Each brush head of a solar panel washer hangs on one beam, 1,132 mm long between its two end plates, in the wet. Seen from the beam's middle, two arms from the robot grip its inner side with M5 screws at +86 and -114 mm, in pairs 20 mm apart in height; a hood sits on top with M5 screws at 0, ±295 and ±532; a corner bracket holds the outer side by one M5 screw at -550, and a cable clip the inner side at -250; and each end plate is held by two M5 screws, 20 mm apart in height. The drive motor on one side and the bristles on the other leave 24 mm of width. The worst load comes when an end plate strikes a clamp with 150 N, horizontally and square to the beam; 600 beams a year are to be made.

The narrow gap settles the width, and the many fittings settle the kind of beam. A standard 20 x 40 extrusion with 6 mm slots stands in the 24 mm with 4 mm to spare. Its slots take M5 nuts on every side, and the pairs 20 mm apart match its two side slots, so arms and hood need no drilled holes and can be shifted to fit.

A plain tube would be stiffer, but every screw would then need a hole and an insert.

The clamp's 150 N acts 484 mm beyond the nearer arm's screws and bends the beam the weak way with 73 N m. I work out a section modulus of about 1.28 cm³ for this profile, so the stress is 57 MPa, well within 6063-T6.

That leaves little work: saw to 1,132 mm, square, as the cuts align the end plates, and tap the two core holes at each end M5, 15 mm deep.

The part in build123d (millimetres):

```python
"""Beam, drawn on end: z runs along it from its middle, and y is its height."""

from build123d import *

BEAM_W = 20
BEAM_H = 40
BEAM_L = 1132
BEAM_CELL = BEAM_H / 4
BEAM_CORE = 4.2
SLOT_W, SLOT_LIP, SLOT_ROOM, SLOT_DEPTH = 6.2, 1.8, 11, 6.5  # slot 6 of the 20 series
X, Y, Z = Vector(1, 0, 0), Vector(0, 1, 0), Vector(0, 0, 1)
DOWN = (Align.CENTER, Align.CENTER, Align.MAX)


def at(x, y, z, axis=Z, across=None):
    """A place whose own z points along axis."""
    return Location(Plane((x, y, z), x_dir=across or (Y if abs(axis.X) > 0.9 else X), z_dir=axis))


def rounded(*corners):
    """A sketch through corners (u, v) or (u, v, radius)."""
    with BuildSketch() as sketch:
        with BuildLine():
            Polyline(*[c[:2] for c in corners], close=True)
        make_face()
        for u, v, radius in (c for c in corners if len(c) > 2):
            fillet(sketch.vertices().sort_by_distance((u, v, 0))[0], radius)
    face = sketch.sketch.face()
    return face if face.normal_at().Z > 0 else -face


def drill(d, depth, *places):
    """Feature: flat-bottomed holes that go down from places."""
    with Locations(*places or [(0, 0, 0)]):
        Cylinder(d / 2, depth, align=DOWN, mode=Mode.SUBTRACT)


def beam_section():
    w, room = BEAM_W / 2, SLOT_ROOM / 2
    half = [(0, SLOT_W / 2), (-SLOT_LIP, SLOT_W / 2), (-SLOT_LIP, room), (-3.4, room), (-SLOT_DEPTH, room + 3.4 - SLOT_DEPTH)]
    groove, void = rounded(*half, *[(u, -v) for u, v in half[::-1]]), [(8.2, 2.9), (6, 2.9), (2.8, 6.1), (-2.8, 6.1), (-6, 2.9), (-8.2, 2.9)]
    with BuildSketch() as section:
        RectangleRounded(BEAM_W, BEAM_H, 1.5)
        with Locations(*[Location((k * w, j * BEAM_CELL, 0), 90 - 90 * k) for k in (-1, 1) for j in (-1, 1)], *[Location((0, k * BEAM_H / 2, 0), 90 * k) for k in (-1, 1)]):
            add(groove, mode=Mode.SUBTRACT)
        add(rounded(*void, *[(u, -v) for u, v in void[::-1]]), mode=Mode.SUBTRACT)
        with Locations((0, BEAM_CELL), (0, -BEAM_CELL)):
            Circle(BEAM_CORE / 2, mode=Mode.SUBTRACT)
    return section.sketch


BEAM_THREAD = 15

with BuildPart() as beam:
    extrude(beam_section(), BEAM_L / 2, both=True)
    drill(5, BEAM_THREAD, *[at(0, j * BEAM_CELL, k * BEAM_L / 2, Z * k) for j in (-1, 1) for k in (-1, 1)])  # tapped M5

result = beam.part
```
